One finger rests on this knob at the nose of a small hand plane, and turning it locks or frees a sliding plate under the deck. Taking the deck's top as zero, the plate's M4 thread starts 2 mm below and ends 8.1 mm below, reached through a slot 5.5 mm wide that lets knob and plate travel 5.1 mm together. It has to clamp with about 600 N from 0.5 Nm of finger torque and take an 80 N push from the hand without tipping, in a dry shop with damp fingers; the yearly need is 1,500.

Clamping across an open slot and giving the finger a rest settle this shape. It is turned from C360 brass in one piece, knurled on the lathe and lacquered.

The flange is 12.5 mm across, so it bears about 3 mm on each side of the 5.5 mm slot. The stud is 7 mm long. That puts 5 mm of it in the plate's thread and stops it 1.1 mm short of the thread's end, so it clamps and does not bottom.

A 3 mm relief under the flange lets the thread run out. The flange can only bear outside the slot, so it rubs about 4.8 mm from the axis and takes much of the torque. Dry, at a friction of 0.15, pitch, thread and flange leave 500 Nmm / (0.11 + 0.31 + 0.71) mm = 440 N, which misses the 600 N by 160 N. The thread and the flange's underside must therefore be waxed before the knob goes on, and again when the wax wears off. At a friction of 0.10 the tension is then 500 / (0.11 + 0.20 + 0.48) = about 630 N, or 630 / 7.07 = 89 MPa in the relief.

The rim is 16 mm across with a diamond knurl, above an 8 mm waist that fingertips can hook under. A push of 80 N at the top, 15.5 mm up, tips with 1.2 Nm. Even dry, the clamp resists with 440 N × 5.2 mm = 2.3 Nm. A shallow dish in the top seats the fingertip.

CAD program (CadQuery, mm):

```python
"""Front knob."""

from math import cos, radians, sin, tan
import cadquery as cq

BREAK = 0.3
M4 = 4
M4_LEAD_IN = 0.5
KNOB_D, KNOB_H, KNOB_RIM_H, KNOB_R, KNOB_CHAMFER, KNOB_DIAMONDS, DISH_D, DISH_DEPTH = 16, 15.5, 5.5, 1.2, 0.8, 45, 11.5, 0.5
FLANGE_D, FLANGE_H, FLANGE_CHAMFER = 12.5, 2, 0.5
WAIST_D, KNOB_STUD, STUD_NECK, STUD_NECK_L = 8, 7, 3, 1.5
DIAMOND_L, DIAMOND_DEPTH, DIAMOND_VEE = 2, 0.3, 120


def diamond_grooves(diameter, count, low, high, hand):
    """One hand of a diamond knurl: V grooves on a steep helix."""
    lead, root, crest = count * DIAMOND_L, diameter / 2 - DIAMOND_DEPTH, diameter / 2 + 0.1
    spread = radians(360 * (crest - root) * tan(radians(DIAMOND_VEE / 2)) / lead)
    vee = [(r * cos(a), r * sin(a)) for r, a in ((root, 0), (crest, -spread), (crest, spread))]
    groove = (
        cq.Workplane("XY", origin=(0, 0, low))
        .polyline(vee)
        .close()
        .twistExtrude(high - low, hand * 360 * (high - low) / lead, combine=False, clean=False)
        .val()
    )
    return cq.Workplane("XY").newObject(
        [groove.rotate(cq.Vector(0, 0, 0), cq.Vector(0, 0, 1), 360 * n / count) for n in range(count)]
    )


RIM_Z = KNOB_H - KNOB_RIM_H
ARC_MID = KNOB_R * (1 - cos(radians(45)))

knob = (
    cq.Workplane("XZ")
    # tip
    .moveTo(0, -KNOB_STUD)
    .lineTo(M4 / 2 - M4_LEAD_IN, -KNOB_STUD)
    .lineTo(M4 / 2, M4_LEAD_IN - KNOB_STUD)
    # relief
    .lineTo(M4 / 2, -STUD_NECK_L)
    .lineTo(STUD_NECK / 2, -STUD_NECK_L)
    .lineTo(STUD_NECK / 2, 0)
    # flange foot
    .lineTo(FLANGE_D / 2 - BREAK, 0)
    .lineTo(FLANGE_D / 2, BREAK)
    # flange top
    .lineTo(FLANGE_D / 2, FLANGE_H - FLANGE_CHAMFER)
    .lineTo(FLANGE_D / 2 - FLANGE_CHAMFER, FLANGE_H)
    # waist
    .lineTo(WAIST_D / 2, FLANGE_H)
    .lineTo(WAIST_D / 2, RIM_Z)
    # rim foot
    .lineTo(KNOB_D / 2 - KNOB_CHAMFER, RIM_Z)
    .lineTo(KNOB_D / 2, RIM_Z + KNOB_CHAMFER)
    # rim top
    .lineTo(KNOB_D / 2, KNOB_H - KNOB_R)
    .threePointArc((KNOB_D / 2 - ARC_MID, KNOB_H - ARC_MID), (KNOB_D / 2 - KNOB_R, KNOB_H))
    # dish
    .lineTo(DISH_D / 2 + DISH_DEPTH, KNOB_H)
    .lineTo(DISH_D / 2, KNOB_H - DISH_DEPTH)
    .lineTo(0, KNOB_H - DISH_DEPTH)
    .close()
    .revolve(360, (0, 0, 0), (0, 1, 0))
)

for hand in (1, -1):
    knob = knob.cut(diamond_grooves(KNOB_D, KNOB_DIAMONDS, RIM_Z, KNOB_H, hand))

result = knob
```
